When the operator of a snow thrower squeezes a clutch lever, a wire is drawn up along the handle. Something must hold the end of the cable's sheath against that pull.

Datum: the lower of two M6 panel screws that come through the handle tube, 42 mm apart along it; distances stand off the tube's inner side.
- The screws reach 9.6 mm from the tube and get flange nuts, 14 mm across and 5.5 mm high.
- The sheath ends in an M6 adjuster, its thread 12 mm long, with its own 14 mm flange nut. It lies parallel to the tube, below the lower screw.
- The wire, up to 3 mm thick with its cover, runs on past both panel screws to the lever and must not rub on them. The lever's eye lies 6 mm off the tube and 28 mm to the side of the screws' line, 86 mm above the lower screw, or 111 mm when squeezed.
- The pull is 200 N, thousands of times a winter.
- Outdoors. 100,000 a year, the same for both hands.

The two panel screws are already there, so I use them and add none. The part is an angle of 3 mm S235, blanked, bent once and zinc plated. A 74 x 22 mm foot lies under both nuts, and a 24 mm ear stands up at its lower end.

The ear's 6.6 mm hole is 14 mm from the tube. A wire parallel to the tube would pass the screws' ends with 2.9 mm to spare. This one leans toward the lever's eye, which leaves about 2 mm at the lower screw; it runs beside the upper one, at least 3 mm clear of its nut. The adjuster's nut clears the inside of the bend by 1 mm.

The sheath pushes the ear toward the screws. 200 N on about 12.5 mm bends its root, 22 mm wide, with 76 MPa. That leaves a threefold margin for a hard squeeze; 1.5 mm sheet would yield at the normal load.

The ear stands 21 mm below the lower screw, which keeps its nut 5.5 mm clear of the panel screw's nut. Two screws keep the foot from turning, and the shape is symmetrical, so it fits either handle.

The model, in OpenSCAD:

```openscad
// Cable stop. Lies inside the handle on the panel's two bolts; y runs up the tube.

$fn = 96;

CLEAR = 6.6; // M6
PANEL_SCREWS = [32, 74];
// the bracket on each handle against which the clutch cable's sheath bears
STOP_T = 3;
STOP_EAR = -21;
STOP_EYE = 14;

pitch = PANEL_SCREWS[1] - PANEL_SCREWS[0];
top = STOP_EYE + 10;
end = pitch + 11;
bend = 2 * STOP_T; // outside radius; the inside radius is STOP_T
width = 22;
eps = 0.01;

function arc(c, r, from, to, n = $fn / 4) =
    [for (i = [0:n]) let (a = from + (to - from) * i / n) c + r * [cos(a), sin(a)]];

module profile() {
    centre = [STOP_EAR + bend, bend];
    polygon(concat(
        [[STOP_EAR, top]],
        arc(centre, bend, 180, 270),
        [[end, 0], [end, STOP_T]],
        arc(centre, bend - STOP_T, 270, 180),
        [[STOP_EAR + STOP_T, top]]
    ));
}

difference() {
    rotate([90, 0, 90])
        linear_extrude(height = width, center = true)
            profile();

    // bolt holes
    for (y = [0, pitch])
        translate([0, y, -eps])
            cylinder(d = CLEAR, h = STOP_T + 2 * eps);

    // cable hole in the ear
    translate([0, STOP_EAR - eps, STOP_EYE])
        rotate([-90, 0, 0])
            cylinder(d = CLEAR, h = STOP_T + 2 * eps);
}
```
